- A short stub axle on which a probe holder rocks. The same part serves arms and forks.
- Datum: the mounting face of arm or fork, only 10 mm high on the fork. Behind it is a 6 mm bore, at least 3.7 deep, with an M4 screw coming through from the back.
- Housing: starts 1.3 mm in front of that face, with a lip 1 mm thick, bored 11.4.
- Two bearings 686 (6 mm bore, inner ring 8.2 across) sit at 2.3 to 7.3 and at 10.3 to 15.3 mm. They must keep a little end play.
- An M4 screw on the free end keeps them on.
- Worst load: 50 N across the axis, 62 mm in front of the mounting face. Nothing may come loose.
- Couplant water runs over it.
- 360 a year.

That load bends the joint with 50 × 62 = 3.1 N m, too much for a short plug in a 6 mm hole. So the pin has a collar of 11 mm that the M4 screw pulls flat on the mounting face. At 3 kN the collar stays shut up to about 5.6 N m. On the fork it hangs over the face by 0.5 mm above and below, which hardly changes that figure. A pilot, 3 mm long, only centres it.

The collar is 2 mm thick and dips into the housing's lip, 0.2 mm clear all round. A step of 8 mm then touches the bearing's inner ring alone. The journal is 5.98 and ends at 15.4 mm, so the end screw seats on the pin and leaves 0.1 mm of play.

Both ends are tapped M4 from one drilled hole. Both screws go in with thread locker, so that the rocking doesn't undo them. The weakest section is beside the collar, round the thread: about 180 MPa, which 303 stainless takes. The pin is turned from bar.

The part in FreeCAD (millimetres):

```python
"""Swivel pin. Its pilot slips into an arm's eye or a fork's back, and its collar bears at z = 0; a step touches the inner ring alone"""

import FreeCAD as App
import Part
from FreeCAD import Vector

PITCH = {2: 0.4, 3: 0.5, 4: 0.7, 5: 0.8}  # ISO coarse threads
LEAD = 0.3  # lead-in chamfer of bores and shaft ends
PIN_FIT = 5.98
END_THREAD = 9  # depth of the thread for the end screw
END_PLAY = 0.1
WHEEL_BEARING = (6, 13, 5, 8.2)  # 686: bore, outside, width, inner ring
SPACER_NOSE = 8
SWIVEL_BEARING, SWIVEL_SPACER = WHEEL_BEARING, (11.3, 12.9, 3)  # the spacer between the outer rings: bore, outside, length
SWIVEL_GAP = 1.3
SWIVEL_LIP = 1
SWIVEL_SEAT, SWIVEL_COLLAR, SWIVEL_THREAD = 3, (11, 2), 6.5  # the pin's pilot; its collar; depth of the thread for the screw from behind
SWIVEL_WALL = SWIVEL_LIP + 2 * SWIVEL_BEARING[2] + SWIVEL_SPACER[2]
SWIVEL_END = SWIVEL_GAP + SWIVEL_WALL + END_PLAY  # the end screw seats on the pin, so the bearings keep their play
Z = Vector(0, 0, 1)


def turned(*points):
    """A half section (radius, z), revolved about Z."""
    corners = [Vector(x, 0, z) for x, z in points]
    section = Part.Face(Part.makePolygon(corners + corners[:1]))
    return section.revolve(Vector(0, 0, 0), Z, 360)


(collar, thick), r, step, ring = SWIVEL_COLLAR, PIN_FIT / 2, SPACER_NOSE / 2, SWIVEL_GAP + SWIVEL_LIP
pin = turned((0, -SWIVEL_SEAT), (r - LEAD, -SWIVEL_SEAT), (r, LEAD - SWIVEL_SEAT), (r, 0), (collar / 2, 0), (collar / 2, thick), (step, thick),
             (step, ring), (r, ring), (r, SWIVEL_END - LEAD), (r - LEAD, SWIVEL_END), (0, SWIVEL_END))

# M4 threads from both ends, on one core hole right through
pin = pin.cut(Part.makeCylinder((4 - PITCH[4]) / 2, SWIVEL_END + SWIVEL_SEAT + 2, Vector(0, 0, -SWIVEL_SEAT - 1)))
pin = pin.cut(Part.makeCylinder(4 / 2, END_THREAD, Vector(0, 0, SWIVEL_END - END_THREAD)))
pin = pin.cut(Part.makeCylinder(4 / 2, SWIVEL_THREAD, Vector(0, 0, -SWIVEL_SEAT)))

result = pin
Part.show(result)
```
